Please design the window over a toy robot's face. Blue dots of light on a mask behind it must shine through, but with the lights off the face should look black. Infrared light has to pass too.

From the ears' axis (y forward, z up), the helmet's front is straight across for 18 mm to each side. Its profile runs through (z, y) = (-22.4, 20), (-10, 25), (6, 25), (19.5, 19.5) and (27.5, 10), with soft corners. The wall is 1.8 mm thick. The opening, measured at y = 4, is 32.5 mm wide, from z = -20.55 to 23.75, with 5.75 mm corners. From there each side closes in by 0.7° toward the front, which leaves a width of 32 mm at y = 25.

Inside, the mask's front is at y = 15.8, but two 4.6 mm screw bosses on it, at x = ±12.5 and z = -10.5, reach y = 18.6. Ribs stand beyond x = ±17.8 at z = ±8.5. The visor goes in from behind and mustn't be pushed out or in by a child, or crack in a 0.9 m drop. 100,000 a year.

Smoked polycarbonate answers both the look and the drop: it hides the mask, lets lit dots and infrared through, and is tough. It is injection moulded in a polished cavity.

The visor fills the opening with 0.1 mm of room all round. Its face follows the helmet's curve but lies 0.2 mm below it, so the helmet's edge takes the scratches. The plate is 2.85 mm thick, and its back stays well clear of the mask.

To keep it from being pulled out, a tab 1.2 mm thick runs behind the helmet's wall on both sides, from z = -14 to 13. It reaches x = ±17.35, which is 1.3 mm past the opening's edge and still short of the ribs. Cement on it holds the visor against a push inward. The gate sits on this tab, out of sight.

At the bottom the chin curls under, and the plate would run back in a feather edge. I cut it off at y = 17.

The model, in build123d:

```python
"""Visor."""

import math
from collections import namedtuple
from functools import cache
from build123d import *

WALL = 1.8
SEAM = 0.15  # a shell's rim stands this far off the parting
LEAN = 0.03  # draft of the skins, mm a mm
DRAFT = 0.7  # of the edges of visor and tab, degrees
FAR = 40  # beyond any shell
SEAT = 0.05
PILOT_L = 19
Form = namedtuple("Form", "axes rows blend edge ends taper", defaults=((0.3, 0.3), 0.6))  # axes: along, across, pull; blends at the rows and in the section; the ends' bevels and lean
BROW = ((-24, 0), (-23.6, 10), (-22.4, 20), (-10, 25), (6, 25), (19.5, 19.5), (27.5, 10), (28.7, 0))
BROW_SIDE = ((-20.5, 0), (-20.1, 9), (-19, 17), (-9, 22.5), (5, 22.5), (16.5, 17), (23.3, 9), (24.3, 0))
NAPE = ((-24, 0), (-23.6, 12), (-19, 22.5), (-8, 29), (7, 29), (17.5, 22.3), (27.2, 23), (28.7, 0))
NAPE_HORN = (*NAPE[:6], (28.1, 23), NAPE[7])
NAPE_SIDE = ((-20.5, 0), (-20.1, 9), (-16, 19), (-7, 25), (6, 25), (14.5, 21.8), (23.7, 22), (24.3, 0))
HELMET_X, HELMET_EDGE_X, HORN_X = 23, 18.2, 11.5
HELMET = {1: Form("XZY", ((-HELMET_X, BROW_SIDE), (-HELMET_EDGE_X, BROW), (HELMET_EDGE_X, BROW), (HELMET_X, BROW_SIDE)), 1.6, 20, (0, 0), 0.35),
          -1: Form("XZY", ((-HELMET_X, NAPE_SIDE), (-HELMET_EDGE_X, NAPE_HORN), (-HORN_X, NAPE), (HORN_X, NAPE), (HELMET_EDGE_X, NAPE_HORN), (HELMET_X, NAPE_SIDE)),
                   1.6, (0, 20, 20, 20, 20, 0.8, 1.2, 0), (0, 0), 0.35)}
CHIN_Z = BROW[0][0]
VISOR_X, VISOR_Z, VISOR_R, VISOR_SUNK, VISOR_CHIN = 16, (-20.3, 23.5), 5.5, 0.2, 17
VISOR_TAB, VISOR_TAB_T = (17.5, -14, 13), 1.2  # half width, from, to


def mix(a, b, t):
    return a + (b - a) * t


def rounded(points, backs, closed):
    """Straights and parabolic blends along a polygon; backs: the share of each side that the blends at its start and its end take."""
    count, spans = len(points), []
    for i in range(count if closed else count - 1):
        a, b = points[i], points[(i + 1) % count]
        if closed or i:
            spans.append((mix(a, points[i - 1], backs[i - 1][1]), a, mix(a, b, backs[i][0])))
        if sum(backs[i]) < 0.999:
            spans.append((mix(a, b, backs[i][0]), mix(b, a, backs[i][1])))
    return spans


def shares(length, first, second):
    """What two blends take of a side; if little would be left between them, they meet."""
    a, b = min(first / length, 0.5), min(second / length, 0.5)
    return (a / (a + b), b / (a + b)) if a and b and a + b > 0.85 else (a, b)


def mitres(outline):
    """For each corner of a polygon, the step that moves both its sides in by 1."""
    points = [Vector(p[0], p[1]) for p in map(tuple, outline)]
    sides = list(zip(points, points[1:] + points[:1]))
    normals = [Vector(0, 0, math.copysign(1, sum(p.cross(q).Z for p, q in sides))).cross(b - a).normalized() for a, b in sides]
    return [(m + n) / (1 + m.dot(n)) for m, n in zip(normals[-1:] + normals, normals)]


def cage(form):
    """The form's contours, from the parting outward: each runs up one side of the rows and down the other."""
    rows = [[Vector(mix(*(at if isinstance(at, tuple) else (at, at)), (a - section[0][0]) / (section[-1][0] - section[0][0])), a, out) for a, out in section] for at, section in form.rows]
    levels, flanks = len(rows[0]) // 2, [(row[1] - row[0], row[-2] - row[-1]) for row in rows]
    for end, inner in ((0, 1), (-1, -2)):  # the ends lean in too
        rows[end] = [mix(p, q, (2 * LEAN * p.Z + form.ends[end] * (1 < k < 2 * levels - 2)) * form.taper / abs(q.X - p.X)) for k, (p, q) in enumerate(zip(rows[end], rows[inner]))]
    contours = [[row[k] for row in rows] + [row[-1 - k] for row in rows[::-1]] for k in range(levels)]
    flanks = [low for low, _ in flanks] + [high for _, high in flanks[::-1]]
    for i, (p, way, flank) in enumerate(zip(contours[0], mitres(contours[0]), flanks)):
        if i % len(rows) not in (0, len(rows) - 1):
            contours[1][i] = p + way * abs(flank.Y) + Vector(0, 0, flank.Z)
    return contours


def spine(contour):
    half = [mix(p, q, 0.5) for p, q in zip(contour[:len(contour) // 2], contour[::-1])]
    half[0], half[-1] = mix(half[0], half[1], 0.25), mix(half[-1], half[-2], 0.25)
    return half + half[::-1]


def sunk(contours, depth):
    """The contours moved in, so that every facet between them sinks by depth."""
    net, count, moved = contours + [spine(contours[-1])], len(contours[0]), []
    for k in range(1, len(contours)):
        moved.append([])
        for i, p in enumerate(net[k]):
            around = (net[k][(i + 1) % count] - p, net[k + 1][i] - p, net[k][i - 1] - p, net[k - 1][i] - p)
            normals = [around[j].cross(around[(j + 1) % 4]).normalized() for j in range(4)]
            step = sum(normals, Vector()).normalized()
            for _ in range(12):
                step += sum((n * (1 - n.dot(step)) for n in normals), Vector()) * 0.4
            moved[-1].append(p - step * depth)
    return [[Vector(p.X, p.Y) - way * (LEAN * p.Z) for p, way in zip(moved[0], mitres(moved[0]))]] + moved


def rim_blends(form):
    """What the blends take of each side of a form's contours."""
    rim, rows = cage(form)[0], len(form.rows)
    blend = form.blend if isinstance(form.blend, tuple) else (form.blend,) * rows
    up = [shares(((rim[i + 1] - rim[i]).length + (rim[-2 - i] - rim[-1 - i]).length) / 2, blend[i], blend[i + 1]) for i in range(rows - 1)]
    tips = [(min(blend[i] / (rim[i] - rim[-1 - i]).length, 0.4),) * 2 for i in (rows - 1, 0)]
    return [*up, tips[0], *(pair[::-1] for pair in up[::-1]), tips[1]]


def ways_of(form):
    return [Vector(*(float(name == axis) for axis in "XYZ")) for name in form.axes]


@cache
def skin(form, depth=0.0, side=1):
    """Lofts half a body through its rows, flat on the parting, with every crease blended; depth sinks the surface, or raises it if negative."""
    contours, rows, around, ways = cage(form), len(form.rows), rim_blends(form), ways_of(form)
    edge = form.edge if isinstance(form.edge, tuple) else (0, *(form.edge,) * (2 * len(contours) - 2), 0)
    net, outward = contours + [spine(contours[-1])], []
    for flank, radii in ((range(rows), edge), (range(rows, 2 * rows), edge[::-1])):
        lengths = [sum((b[i] - a[i]).length for i in flank) / rows for a, b in zip(net, net[1:])]
        outward.append([(min(radii[k] / length, 0.42), min(radii[k + 1] / length, 0.42) if k < len(contours) - 1 else 0) for k, length in enumerate(lengths)])
    if depth:
        contours = sunk(contours, depth)
        net = contours + [spine(contours[-1])]
    ribs = [rounded([ways[0] * c[i].X + ways[1] * c[i].Y + ways[2] * (side * c[i].Z) for c in net], outward[i >= rows], False)[:-1] for i in range(2 * rows)]
    for rib in ribs:  # a skin stops at the seam; a room runs on past it
        foot, top = rib[0]
        rib[0] = (mix(foot, top, (-PILOT_L / 2 if depth > 0 else SEAM) / abs(top.dot(ways[2]))), top)
    faces = []
    for band in zip(*ribs):
        curves = [rounded(list(points), around, True) for points in zip(*band)]
        faces += [Face.make_bezier_surface([list(span) for span in patch]) for patch in zip(*curves)]
    top = curves[-1]
    faces += [Face.make_bezier_surface([list(a), list(b[::-1])]) for a, b in zip(top[:len(top) // 2 - 1], top[-2::-1])]
    faces.append(Face(Wire([Edge.make_bezier(*span) for span in rounded([rib[0][0] for rib in ribs], around, True)])))
    return Solid(Shell(faces))


def plane(axis, at=0):
    """The sketch plane square to an axis, with the two other axes in their usual order: (y, z), (x, z) or (x, y)."""
    return {"X": Plane.YZ.offset(at), "Y": Plane.XZ.offset(-at), "Z": Plane.XY.offset(at)}[axis]


def point(axis, at, along):
    return plane(axis, along).from_local_coords(at)


def box(a0, a1, b0, b1):
    return (a0, b0), (a1, b0), (a1, b1), (a0, b1)


def inset(outline, by):
    """A polygon with each side moved in by so much."""
    return [tuple(Vector(p) + way * by)[:2] for p, way in zip(outline, mitres(outline))]


def prism(axis, outline, start, end, draft=0.0, radius=0.0):
    """A polygon, its corners rounded, extruded along an axis; it narrows toward the end by the draft, in degrees."""
    narrow, wires = abs(end - start) * math.tan(math.radians(draft)), []
    for along, corners in ((start, outline), (end, inset(outline, narrow))):
        wire = Wire.make_polygon([Vector(p) for p in corners])
        if radius:
            wire = Face(wire).fillet_2d(radius, wire.vertices()).outer_wire()
        wires.append(plane(axis, along).from_local_coords(wire))
    return Solid.make_loft(wires, ruled=True) if draft else Solid.extrude(Face(wires[0]), point(axis, (0, 0), end) - point(axis, (0, 0), start))


def visor_window(grown):
    return prism("Y", inset(box(-VISOR_X, VISOR_X, *VISOR_Z), -grown), 4, 30, DRAFT, VISOR_R + grown)


form, back = HELMET[1], WALL + SEAT + VISOR_TAB_T
with BuildPart() as visor:
    add(visor_window(0.15) & skin(form, VISOR_SUNK))
    add(prism("Y", box(-VISOR_TAB[0], VISOR_TAB[0], *VISOR_TAB[1:]), 10, 30, DRAFT) & skin(form, WALL + SEAT))
    add([skin(form, back), prism("X", box(0, VISOR_CHIN, CHIN_Z, VISOR_TAB[1] - 1), -FAR, FAR)], mode=Mode.SUBTRACT)

result = visor.part
```
